Design the right-hand finger of a microplate gripper. With the jaw closed, take x forwards from the drive pinion's axis, y outwards to the right from the centre plane, and depth downwards from the mounting face.

**Mounting, both at depth 0:** a rack, 10 mm wide, with M3 threads at x = -11.4, y = 13 and 21; and a guide block, 20 x 29 mm, centred at x = 0, y = 40.5, with M3 threads at x = ±7.5, y = 35.5 and 45.5.

**Plate:** its side is at y = 41, its middle at x = 90 and its base at depth 12. A rubber pad, 30 x 3 x 3 mm, glued to your part, grips it 3 to 6 mm above the base, squeezed by 0.2 mm.

**Nest:** walls reach up to depth 7, except in a 60 mm gap centred on x = 90.

The grip is 16 N. If the tip lands on something, it takes 130 N upwards. Ethanol wipes; 60 a year.

The landing load settles the material. The finger is a bar 8 mm wide and 5 mm thick, reaching about 89 mm from its root to the tip. With 130 N at the end, the stress is 130 x 89 / 33 = 350 MPa. Aluminium 6061 yields near 275 MPa; 7075 stands about 500. Under the 16 N grip the bar gives less than 0.2 mm.

It is milled from plate, tumbled and anodised. One flat root covers both rack and guide block, with six countersunk M3 holes from below, so the finger also carries the rack.

The bar ends at depth 5 and passes 2 mm above the nest's walls. Only the last 32 mm goes 4 mm deeper, into the 60 mm gap, to bring the pad down to the plate's lower edge. The face that carries the pad lies at y = 43.8, which gives the 0.2 mm squeeze. Inside corners at the root have 4.5 mm radii, for the cutter and against cracking.

CAD program (CadQuery, mm):

```python
"""Right finger.

The pinion's axis is at x = 46. The right side is at negative y.
z points up, and the mounting face (depth 0) is at z = -12.
"""

import cadquery as cq

GRIP_X = 136
GRIP_W = 132
GEAR_X = 46
MODULE = 0.8
TEETH = 18
RACK = (10, 8)
LUG_Y = (9, 25)
FINGER = (8, 5)
FINGER_DROP = 4
PAD = (30, 3, 3)
PAD_SQUEEZE = 0.2
COVER_T = 2
JAW_BLOCK = (20, 29, 10)
JAW_BLOCK_Y = 40.5
JAW_HOLES = (15, 10)
LUG_H = COVER_T + JAW_BLOCK[2]
GEAR_R = MODULE * TEETH / 2
RACK_X = GEAR_R - MODULE + RACK[0] / 2
WARE_BODY = (124, 82)
FINGER_Y = WARE_BODY[1] / 2 + PAD[1] - PAD_SQUEEZE
SIDES = (-1, 1)
CLEAR = {3: 3.4, 4: 4.5, 5: 5.5, 6: 6.6}


def about(size, middle=0):
    return middle - size / 2, middle + size / 2


def square(a, b, x=0, y=0):
    return [(x + i * a / 2, y + j * b / 2) for i in SIDES for j in SIDES]


LUG_SCREWS = [(-RACK_X, LUG_Y[0] + 4), (-RACK_X, LUG_Y[1] - 4)]
FINGER_Z = (-LUG_H - FINGER[1], -LUG_H)
PAD_Z = FINGER_Z[0] - FINGER_DROP

(x0, x1), (heel, tip) = about(RACK[0], GEAR_X - RACK_X), about(PAD[0] + 2, GRIP_X)
b1 = about(JAW_BLOCK[0] + 5, GEAR_X)[1]
lug, seat, back = LUG_Y[0] - 1, JAW_BLOCK_Y - JAW_BLOCK[1] / 2, FINGER_Y + FINGER[0]
root = [(x0, lug), (x1, lug), (x1, seat), (b1, seat)]
corners = [*root, (b1, FINGER_Y), (tip, FINGER_Y), (tip, back - 2), (heel, back), (x0, back)]
hollows = [(x1, -seat), (b1, -FINGER_Y)]


def in_hollow(edge):
    c = edge.Center()
    return any(abs(c.x - x) < 0.1 and abs(c.y - y) < 0.1 for x, y in hollows)


part = (
    cq.Workplane("XY", origin=(0, 0, PAD_Z))
    .polyline([(x, -y) for x, y in corners])
    .close()
    .extrude(FINGER[1] + FINGER_DROP)
)
part = part.edges("|Z").filter(lambda e: abs(e.Center().x - heel) > 0.1 and not in_hollow(e)).fillet(1)
part = part.edges("|Z").filter(in_hollow).fillet(4.5)

# only the tip dips into a nest's finger way
part = part.cut(
    cq.Workplane("XY", origin=(heel / 2, 0, PAD_Z))
    .rect(heel, GRIP_W)
    .extrude(FINGER_DROP)
)

# The screws into the rack, and those into the guide block, sunk from below.
underside = cq.Plane(origin=(GEAR_X, 0, FINGER_Z[0]), xDir=(1, 0, 0), normal=(0, 0, -1))
result = (
    part.copyWorkplane(cq.Workplane(underside))
    .pushPoints(LUG_SCREWS + square(*JAW_HOLES, y=JAW_BLOCK_Y))
    .cskHole(CLEAR[3], round(2.24 * 3, 2), 90)
)
```
